On the upper arm of a teaching robot a motor drives a belt through an opening in the arm's side plate, and this piece must keep students' fingers off the pulley and belt from above and from the sides. Measured from the motor's axis and the top of its bracket, the side plate's face lies 56 mm to one side; the bracket is 62 mm wide and ends 31 mm beyond the axis on the other side, the motor's own plate on it is 50 mm long, 62 mm wide and 5 mm high and slides 2.5 mm each way toward the side plate, the pulley has a radius of 13 mm, the belt runs between 7.5 and 16.5 mm up and the shaft ends at 25 mm. The bracket's top has two M3 threads for this piece, 33.25 mm from the axis toward the side plate and 26 mm to each side. It works in dry rooms, must come off from above with hand tools, and is made 60 times a year.

Only the shaft, pulley and belt need height, so I give the cover two levels. The lower one is 18.5 mm above the bracket. A crown 62 mm wide rises 13 mm more over the pulley and runs on to the side plate above the belt. It leaves 4 mm over the shaft's end.

The part is a 2.5 mm shell of sintered nylon, painted white; this volume does not justify a mould. Its end toward the side plate is open for the belt. Below, a rim reaches 5 mm down round the bracket with 0.3 mm of play, so the far end is held sideways without a screw.

Two M3 screws hold the near end, 33 mm from the motor's axis. Their bosses stand 0.5 mm clear of the motor's plate at the end of its travel. The bosses are bored 6.5 mm from above, so short screws sit on a 5 mm foot.

The model, in build123d:

```python
"""Upper arm cover, drawn in its place on the arm: the motor's axis is at x = -127.1, y = 0, the bracket's top at z = 100, and the side plate lies toward +x."""

import math
from dataclasses import dataclass, replace
from functools import cache
from build123d import *

J1_TO_J2 = 177
J2_TO_J3 = 180.5
SPIGOT_PLAY = 0.08
MILLED_PLAY = 0.15
LARGEST_BORED = 100
FIT_SHARE = 0.0004
HEAD_SINK = 0.4
PITCH = {3: 0.5, 4: 0.7, 5: 0.8, 6: 1, 8: 1.25}
CLEARANCE = {3: 3.4, 4: 4.5, 5: 5.5, 6: 6.6, 8: 9}
COUNTERBORE = {3: 6.2, 4: 7.6, 5: 9.2, 6: 10.6, 8: 14}
WASHER = {4: (9, 0.8), 5: (10, 1)}  # captive under the heads that bear on slots
STOCK_LENGTHS = (6, 8, 10, 12, 14, 16, 20, 25, 30, 35, 40, 45, 50)
CORNER_R = 3
BOTTOM = (Align.CENTER, Align.CENTER, Align.MIN)
TOP = (Align.CENTER, Align.CENTER, Align.MAX)
POWER_D = 3.5
POWER_LAYER = 1.3
RUN_RISE = 6.5


@dataclass(frozen=True)
class Belt:
    """An HTD belt profile."""
    pitch: float
    width: float
    cord: float  # from the pulley's rim to the pitch line
    back: float
    tooth_r: float
    tooth_h: float
    flange: float
    hub: float
    set_screw: int

    def pitch_d(self, teeth):
        return teeth * self.pitch / math.pi

    def rim_d(self, teeth):
        return self.pitch_d(teeth) - 2 * self.cord

    @property
    def pulley_w(self):
        return self.width + 1 + 2 * self.flange


HTD5 = Belt(pitch=5, width=9, cord=0.57, back=1.7, tooth_r=1.5, tooth_h=2.1, flange=1.5, hub=8, set_screw=4)
HTD3 = Belt(pitch=3, width=9, cord=0.38, back=1.2, tooth_r=0.9, tooth_h=1.2, flange=1, hub=6, set_screw=3)
FLANGE_RISE = 2


@dataclass(frozen=True)
class Motor:
    """An AC servo motor with its encoder and brake; the flange face is z = 0, the sockets face +x."""
    name: str
    watts: int
    amps: float
    frame: float
    length: float
    brake: bool
    grams: int
    pilot: float = 30
    bolt_circle: float = 46
    thread: int = 4
    flange_t: float = 5
    flat: float = 26
    shaft_d: float = 8
    shaft_l: float = 25
    plate_t: float = 5
    pulley_teeth: int = 24
    plug_back: float = 34
    towers: tuple = ()  # raised sockets: distance behind the flange, length, height

    rotor_d = property(lambda m: m.frame / 2)
    rotor_end = property(lambda m: m.length - ENCODER_CAP - 0.6 * m.frame * m.brake - 6)
    rotor_grams = property(lambda m: 0.00785 * math.pi / 4 * (m.rotor_d**2 * (m.rotor_end - ROTOR_START) + m.shaft_d**2 * (m.shaft_l + m.length - m.rotor_end)))

    @property
    def torque(self):
        return self.watts / (3000 * math.pi / 30)


FRAME_60 = dict(frame=60, pilot=50, bolt_circle=70, thread=5, flange_t=6, flat=38, shaft_d=14, shaft_l=30, plate_t=6, pulley_teeth=20)
BASE_MOTOR = Motor("Base motor", 200, 1.6, length=70, brake=False, grams=800, **FRAME_60)
SHOULDER_MOTOR = Motor("Shoulder motor", 200, 1.6, length=110, brake=True, grams=1400, plug_back=99, **FRAME_60)
ARM_MOTOR = Motor("Upper arm motor", 100, 1.1, 40, 100, True, 700)
ENCODER_CAP = 18
ROTOR_START = 10
TENSION_TRAVEL = 2.5


@dataclass(frozen=True)
class MotorPlate:
    """A plate that a spring scale pulls along its x to tension the belt."""
    name: str
    length: float
    width: float
    slots_x: tuple
    slots_y: float
    thread: int
    slotted: bool = True


@dataclass(frozen=True)
class Joint:
    """A cartridge round a hat-type strain wave unit. Its output face is z = 0, its pulley lies toward -z, its zero marks face +x."""
    name: str
    housing_d: float
    flange_d: float
    length: float  # output face to mounting face
    size: int  # from here on
    ring: tuple  # outside, bolt circle, height, holes
    spline: tuple  # outside, bolt circle, height above the ring, holes
    bare: int  # the direction in which ribs or the cable slot leave no room for the link's screws
    thread: int
    grams: int
    rating: tuple  # the reducer's rated and peak torque
    web: float
    floor: float
    sink: float
    spigot_d: float
    pilot_d: float
    pilot_h: float
    bearing: str
    bore: float
    guard_bearing: str  # in the pulley; it carries the guard tube's far end
    belt: Belt
    belt_length: int
    belt_z: float
    teeth: int
    motor: Motor
    guard_out: float = 0.5  # how far the guard tube stands out of the pulley
    ring_room: float = 0  # more play in the housing, for the wider H6 of a large ring

    number = property(lambda j: int(j.name[1]))
    guard_d = property(lambda j: BEARINGS[j.guard_bearing][0])
    guard_wall = property(lambda j: 1.5 if j.guard_d > 20 else 1)
    shaft_d = property(lambda j: BEARINGS[j.bearing][0])
    bearing_d = property(lambda j: BEARINGS[j.bearing][1])
    seat_d = property(lambda j: j.bearing_d - SEAT_GRIP[j.bearing])
    spigot_play = property(lambda j: SPIGOT_PLAY if j.spigot_d <= LARGEST_BORED else MILLED_PLAY)
    fit_room = property(lambda j: round(j.ring[0] * FIT_SHARE, 2))  # more play on the larger links' pilots
    bearing_w = property(lambda j: BEARINGS[j.bearing][2])
    seal_d = property(lambda j: SEALS[j.shaft_d][0])
    seal_w = property(lambda j: SEALS[j.shaft_d][1])
    cup_d = property(lambda j: round(j.size * 2.54, 1))
    ring_top = property(lambda j: -j.web - j.spline[2])
    ring_seat = property(lambda j: j.ring_top - j.ring[2])
    flange_t = property(lambda j: -j.ring_top - j.thread - 1)
    housing_top = property(lambda j: -j.flange_t - 1)
    is_drum = property(lambda j: j.length + j.ring_seat > j.floor)
    oring_bore = property(lambda j: j.ring[1] - j.thread - 6)
    face_oring_bore = property(lambda j: math.floor(j.spline[1] - CLEARANCE[j.thread] - 1.6) - 2 * FACE_ORING_CORD)
    front_seat = property(lambda j: -FRONT_BEARING_Z - j.bearing_w)
    rear_top = property(lambda j: j.floor - j.length - ORING_ROOM)
    rear_seat = property(lambda j: j.rear_top - j.bearing_w)
    housing_end = property(lambda j: j.rear_seat - SEAL_GAP - j.seal_w)
    boss_d = property(lambda j: j.bearing_d + 5)
    wave_top = property(lambda j: -j.web - 2)
    wave_seat = property(lambda j: j.wave_top - j.spline[2] / 2)
    hub_top = property(lambda j: j.belt_z + j.belt.pulley_w / 2 + j.belt.hub)
    pulley_end = property(lambda j: j.belt_z - j.belt.pulley_w / 2)
    shaft_end = property(lambda j: j.pulley_end + BEARINGS[j.guard_bearing][2] + PULLEY_WEB + 0.2)
    guard_end = property(lambda j: j.pulley_end - j.guard_out)
    guard_length = property(lambda j: j.pilot_h - j.guard_end)
    pulley_bore = property(lambda j: j.shaft_d - 1)
    passage_d = property(lambda j: max(round(j.belt.rim_d(j.teeth)) + 2 * FLANGE_RISE, j.boss_d) + 2)
    belt_ratio = property(lambda j: j.teeth / j.motor.pulley_teeth)

    @property
    def centres(self):
        """The motor's distance from the axis, from the stock belt's length."""
        large, small = self.belt.pitch_d(self.teeth), self.belt.pitch_d(self.motor.pulley_teeth)
        straight = self.belt_length - math.pi * (large + small) / 2
        return round((straight + math.sqrt(straight**2 - 2 * (large - small) ** 2)) / 4, 1)


BEARINGS = {"6701": (12, 18, 4), "6704": (20, 27, 4), "6705": (25, 32, 4), "6803": (17, 26, 5), "6804": (20, 32, 7), "6805": (25, 37, 7), "6806": (30, 42, 7), "6807": (35, 47, 7)}
SEAT_GRIP = {"6803": 0.01, "6804": 0.01, "6805": 0.015, "6806": 0.02, "6807": 0.02}
SEALS = {16: (30, 7), 17: (23, 3), 20: (28, 4), 25: (33, 4), 30: (37, 4), 35: (42, 4)}
ORING_ROOM = 1.15
SEAL_GAP = 0.85
FACE_ORING_CORD = 1
FRONT_BEARING_Z = 2
PULLEY_WEB = 0.8
J1 = Joint("J1", housing_d=154, flange_d=154, length=67, size=32, ring=(142, 132, 24, 12), spline=(110, 100, 20, 16), bare=0, thread=5, grams=2940, rating=(178, 433),
           web=10, floor=13, sink=11.5, spigot_d=150, pilot_d=80, pilot_h=6, bearing="6807", bore=29, guard_bearing="6705",
           belt=HTD5, belt_length=270, belt_z=-86.5, teeth=32, motor=BASE_MOTOR, ring_room=0.02)
J2 = Joint("J2", housing_d=116, flange_d=116, length=116, size=25, ring=(110, 102, 21, 12), spline=(85, 77, 16, 16), bare=90, thread=4, grams=1310, rating=(87, 204),
           web=10, floor=13, sink=3, spigot_d=112, pilot_d=60, pilot_h=6, bearing="6807", bore=29, guard_bearing="6705",
           belt=HTD5, belt_length=340, belt_z=-137.5, teeth=32, motor=SHOULDER_MOTOR, guard_out=11.5)
J3 = Joint("J3", housing_d=104, flange_d=88, length=51, size=20, ring=(90, 84, 18, 12), spline=(70, 62, 15, 16), bare=0, thread=3, grams=810, rating=(52, 107),
           web=9, floor=9, sink=6, spigot_d=98, pilot_d=50, pilot_h=6, bearing="6806", bore=22, guard_bearing="6704",
           belt=HTD3, belt_length=357, belt_z=-68.5, teeth=44, motor=ARM_MOTOR)
SHOULDER_MOTOR_PLATE = MotorPlate("Shoulder motor plate", 70, 90, (-18, 18), 38, 5)
SMALL_MOTOR_PLATE = MotorPlate("Small motor plate", 50, 62, (-12, 12), 26, 4)


@dataclass(frozen=True)
class Stop:
    """A hard stop: a sleeve on a cap screw."""
    name: str
    d: float
    height: float
    thread: int


BASE_DOG = Stop("J1 stop dog", 16, 36, 6)
ARM_POST = Stop("J3 stop post", 14, 30, 5)
SHOULDER_PIN = Stop("J2 stop pin", 12, 10, 5)
J1_STOP_R = 96
J1_DOG_ANGLE = 37
J3_DOG_AT = (50, 46)


def polar(r, angle):
    return r * math.cos(math.radians(angle)), r * math.sin(math.radians(angle))


@dataclass(frozen=True)
class Fork:
    """A link that stands on a roll joint and carries a pitch joint: platform, upright, two ribs and a cover. Its origin is the roll joint's output."""
    name: str
    roll: Joint
    pitch: Joint
    height: float
    half: float
    left: float
    platform_t: float
    inner: float  # x of the upright's two faces
    outer: float
    rib_t: float
    rib_arc: tuple  # toe, a point on the way, top
    cover_face: float
    cover_bevel: tuple  # along x, across
    mark: tuple  # the way that the pitch joint's zero marks face
    dog: Stop
    dog_at: tuple
    plate: MotorPlate  # from here to the earth screw
    thread: int
    screws_y: tuple
    dowel_y: float
    rib_thread: int
    rib_screws_x: tuple
    rib_screws_z: tuple
    cover_screws: tuple  # y, z
    hood_screw: tuple  # y, z
    row_z: float  # where the couplers lie on the hood
    bight_x: float  # how far the cables' slack hangs out in the cover
    earth_y: float
    pin: Stop = None
    pin_at: tuple = ()
    side_hole: tuple = ()
    slotted_cover: bool = False
    crown_rise: float = 0

    run_z = property(lambda f: f.platform_t + RUN_RISE)
    crown_z = property(lambda f: f.height + f.crown_rise)
    output_x = property(lambda f: f.inner + f.pitch.sink - f.pitch.length)
    middle_x = property(lambda f: (f.inner + f.outer) / 2)
    rib_y = property(lambda f: f.half - f.rib_t / 2)
    motor_z = property(lambda f: f.height - f.pitch.centres)
    motor_x = property(lambda f: f.outer - f.pitch.motor.plate_t)
    pocket_l = property(lambda f: f.plate.length + 2 * TENSION_TRAVEL + 1)
    deck_under = property(lambda f: f.output_x - f.pitch.guard_end - 1)
    deck = property(lambda f: f.deck_under + HOOD_WALL)


SHOULDER = Fork("Shoulder", J1, J2, J1_TO_J2, half=63, left=-87, platform_t=15, inner=57, outer=73, rib_t=10, rib_arc=(19.5, (19, 72.5), (48, 151)),
                cover_face=118, cover_bevel=(20, 9), mark=(0, -1, 0), dog=BASE_DOG, dog_at=polar(J1_STOP_R, J1_DOG_ANGLE),
                plate=SHOULDER_MOTOR_PLATE, thread=6, screws_y=(26, 48), dowel_y=37, rib_thread=4, rib_screws_x=(-30, 28), rib_screws_z=(45, 118),
                cover_screws=((-59, 6), (59, 27), (-59, 142), (59, 142), (0, J1_TO_J2 + 65)), hood_screw=(36, 124), row_z=92, bight_x=111, earth_y=-44,
                pin=SHOULDER_PIN, pin_at=(22, 59.5), side_hole=(50, 100), slotted_cover=True, crown_rise=6)
COVER_SLOT_W = 6.5
COVER_WALL, COVER_FOOT, COVER_BOSS = 2.5, 4, 10.5
HOOD_WALL = 1.6


@dataclass(frozen=True)
class Arm:
    """A link that hangs on a pitch joint and carries a roll joint: side plate, shelf, two ribs, motor bracket and cover. Its origin lies on the pitch axis."""
    name: str
    fork: Fork
    roll: Joint
    reach: float
    half: float
    side_t: float
    shelf_t: float
    shelf_right: float  # None: round about the roll axis
    rib_t: float
    rib_arc: tuple  # toe, a point on the way, tip
    bracket_t: float
    cover_half: float
    cover_end: float  # beyond the motor's axis
    cover_step: float
    head_room: float
    crown_r: float
    post: Stop
    post_at: tuple
    thread: int  # from here to the earth screw
    screw_y: float
    dowel_y: float
    dowel_d: int
    rib_thread: int
    rib_screw_x: float
    rib_screws_z: tuple
    bracket_thread: int
    notch_w: float
    run_z: float
    clamp_z: float
    bight: float  # how far outside the side plate the corner of the cables' slack lies
    earth_z: float
    rib_hole: tuple = ()
    rib_knee: tuple = ()  # where the rib's arc ends, beside its hole
    rib_hollow: tuple = ()  # a point on the arc from there to the toe, which swings clear of the pitch motor's end
    stop_nose: tuple = ()  # reach and width of the shelf's nose, whose flat sides meet the pitch joint's stop pins
    taper_end: float = 0  # where the side plate has narrowed from its round end

    pitch = property(lambda a: a.fork.pitch)
    inner = property(lambda a: a.fork.output_x)
    outer = property(lambda a: a.inner - a.side_t)
    climb_x = property(lambda a: a.inner - POWER_D / 2 - POWER_LAYER)
    guard_floor = property(lambda a: a.reach + a.roll.pulley_end - NIP_GAP)
    shelf_top = property(lambda a: a.reach - a.roll.length + a.roll.sink)
    shelf_under = property(lambda a: a.shelf_top - a.shelf_t)
    rib_y = property(lambda a: a.half - a.rib_t / 2)
    motor_x = property(lambda a: -a.roll.centres)
    motor_z = property(lambda a: a.reach + a.roll.pulley_end - 1 - a.roll.motor.plate_t)
    bracket_end = property(lambda a: a.motor_x - a.cover_end + a.cover_half - BRACKET_HALF)
    cover_top = property(lambda a: a.motor_z + a.roll.motor.shaft_l + a.head_room + COVER_WALL)


UPPER_ARM = Arm("Upper arm", SHOULDER, J3, J2_TO_J3, half=52, side_t=15, shelf_t=14, shelf_right=65, rib_t=10, rib_arc=((4, 41), (12, 109.5), (48, 3)), rib_knee=(-22, 82), rib_hollow=(-41, 65),
                bracket_t=26, cover_half=39, cover_end=39, cover_step=13, head_room=4, crown_r=31, post=ARM_POST, post_at=(-J3_DOG_AT[0], -J3_DOG_AT[1]),
                thread=6, screw_y=37, dowel_y=28, dowel_d=4, rib_thread=4, rib_screw_x=-37, rib_screws_z=(69, 110), bracket_thread=5,
                notch_w=46, run_z=86, clamp_z=53, bight=14, earth_z=-45, rib_hole=(-33, 91, 22))
BRACKET_HALF, ROLL_COVER_R, COVER_SKIRT = 31, 6, 5
NIP_GAP = 1.2
UP = (0, 0, 1)
RIGHT = (1, 0, 0)
BACK = (0, 1, 0)


def seat(origin, z_dir=UP, x_dir=None):
    return Plane(origin, x_dir=x_dir or (BACK if z_dir[0] else RIGHT), z_dir=z_dir).location


def both(*values):
    return [side * v for v in values for side in (-1, 1)]


@dataclass
class Screws:
    """Like screws: their thread, the places that their heads bear on (z points to the head), and the thickness that they clamp."""
    d: int
    spots: list
    grip: float
    kind: str = "ISO4762"
    bite: float = 1.5

    washer_t = property(lambda s: WASHER[s.d][1] if s.kind == "ISO10644" else 0)
    length = property(lambda s: next(n for n in STOCK_LENGTHS if n >= s.washer_t + s.grip + s.bite * s.d - 0.01))
    tap_depth = property(lambda s: math.ceil(2 * (s.length - s.washer_t - s.grip + 1.5 * PITCH[s.d])) / 2)
    name = property(lambda s: f"{dict(ISO4762='Cap', ISO7380='Button', ISO10644='Washer')[s.kind]} screw M{s.d}x{s.length}")

    def at(self, place):
        return replace(self, spots=[place * spot for spot in self.spots])


def screws(d, points, way, grip, **more):
    """Heads on the face at these points."""
    return Screws(d, [seat(p, way) for p in points], grip, **more)


def arm_cover_screws(a):
    x = a.motor_x + SMALL_MOTOR_PLATE.length / 2 + TENSION_TRAVEL + COVER_BOSS / 2 + 0.5
    return screws(3, [(x, y, a.motor_z + COVER_FOOT + 1) for y in both(SMALL_MOTOR_PLATE.slots_y)], UP, COVER_FOOT + 1)


def clearance_holes(pattern, sunk=False):
    with Locations(*pattern.spots):
        Cylinder(CLEARANCE[pattern.d] / 2, pattern.grip, align=TOP, mode=Mode.SUBTRACT)
        if sunk:
            Cylinder(COUNTERBORE[pattern.d] / 2, pattern.d + HEAD_SINK, align=BOTTOM, mode=Mode.SUBTRACT)


def roll_cover_body(a, wall):
    """A roll cover's outside, or with a wall the room in it; its open end lies against the side plate."""
    bottom, deck = a.motor_z - COVER_SKIRT + wall, a.cover_top - a.cover_step - wall
    end, crown = a.motor_x - a.cover_end + wall, a.crown_r - wall
    with BuildPart() as part:
        with BuildSketch(Plane.XY.offset(bottom)) as plan:
            with Locations((end, 0)):
                Rectangle(a.outer - end, 2 * (a.cover_half - wall), align=(Align.MIN, Align.CENTER))
            fillet(plan.vertices().group_by(Axis.X)[0], ROLL_COVER_R - wall)
        extrude(amount=deck - bottom)
        with BuildSketch(Plane.XY.offset(deck)):
            with Locations((a.motor_x, 0)):
                Circle(crown)
                Rectangle(a.outer - a.motor_x, 2 * crown, align=(Align.MIN, Align.CENTER))
        extrude(amount=a.cover_step)
    return part.part


def roll_cover(a):
    outside = roll_cover_body(a, 0)
    room = roll_cover_body(a, COVER_WALL)
    with BuildPart() as part:
        add(outside)
        add(room, mode=Mode.SUBTRACT)
        with BuildSketch(Plane.XY.offset(a.motor_z - COVER_SKIRT)):
            with Locations((a.outer, 0)):
                RectangleRounded(2 * (a.outer - a.bracket_end + 0.3), 2 * BRACKET_HALF + 0.6, CORNER_R)
        extrude(amount=COVER_SKIRT, mode=Mode.SUBTRACT)
        fixing = arm_cover_screws(a)
        with BuildPart():
            with Locations(*[spot * Location((0, 0, -fixing.grip)) for spot in fixing.spots]):
                Cylinder(COVER_BOSS / 2, a.cover_top - a.motor_z, align=BOTTOM)
            add(outside, mode=Mode.INTERSECT)
        with Locations(*fixing.spots):
            Cylinder(COVER_SLOT_W / 2, a.cover_top - a.motor_z, align=BOTTOM, mode=Mode.SUBTRACT)
        clearance_holes(fixing)
    return part.part


@cache
def make_upper_arm_cover():
    return roll_cover(UPPER_ARM)


result = make_upper_arm_cover()
```
